A sealed track roller, 47 mm outside, 21 mm wide, on a 17 mm pin, has to be held in front of a flat beam face by two equal supports, one on each side. This is the support. The pin's axis is parallel to the face and 27 mm from it. The roller runs on a flat skid ahead of it, so nothing else may reach the skid. It presses straight back toward the beam with 6.2 kN, shared by the two supports. Leave 0.2 mm beside the roller on each side.

The pin must slide in by hand after welding and still fit closely. Mud and water get everywhere. Each machine has two rollers, so order quantities are 160 a year.

The load goes straight from pin to beam, so a small upright lug in line with it is enough. It is laser-cut from 8 mm S355, welded on edge and powder coated.

The eye has an 18 mm radius. The roller's own radius is 23.5 mm, so the roller stands 5.5 mm ahead of the lug and only the roller touches the skid. From the eye, straight flanks widen to a 44 mm foot, 27 mm behind the pin.

At 3.1 kN a lug, the pin presses its hole with 3,100 ÷ (17 × 8) = 23 MPa, and the foot carries 9 MPa.

Two lugs welded separately never have their holes exactly in line. The laser therefore leaves out the 17 mm hole, which the program shows finished. It is drilled and reamed through both after welding, which gives the pin its close sliding fit. Powder 0.08 mm thick on its wall would take 0.16 mm off the bore and keep the pin out, and on the lugs' inner faces it would leave only 0.12 of the 0.2 mm beside the roller. So the hole is plugged and those faces are masked while the beam is coated, and all are greased before the roller and its pin go in.

CAD program (OpenSCAD, mm):

```openscad
// Roller ear, finished. The origin is on the pin's axis, z runs along the pin, and the beam's face is at y = -27.

$fn = 96;

roller_bore = 17;
roller_reach = 27;

// the ear's radius, foot and thickness
radius = 18;
foot = 44;
thickness = 8;

eps = 0.01;

// A lug: round about the origin, with straight flanks down to the two ends of its foot.
module eye_outline(radius, left, right) {
    hull() {
        circle(r = radius);
        polygon([left, right, [0, 0]]);
    }
}

difference() {
    linear_extrude(height = thickness)
        eye_outline(radius, [-foot / 2, -roller_reach], [foot / 2, -roller_reach]);

    translate([0, 0, -eps])
        cylinder(d = roller_bore, h = thickness + 2 * eps);
}
```
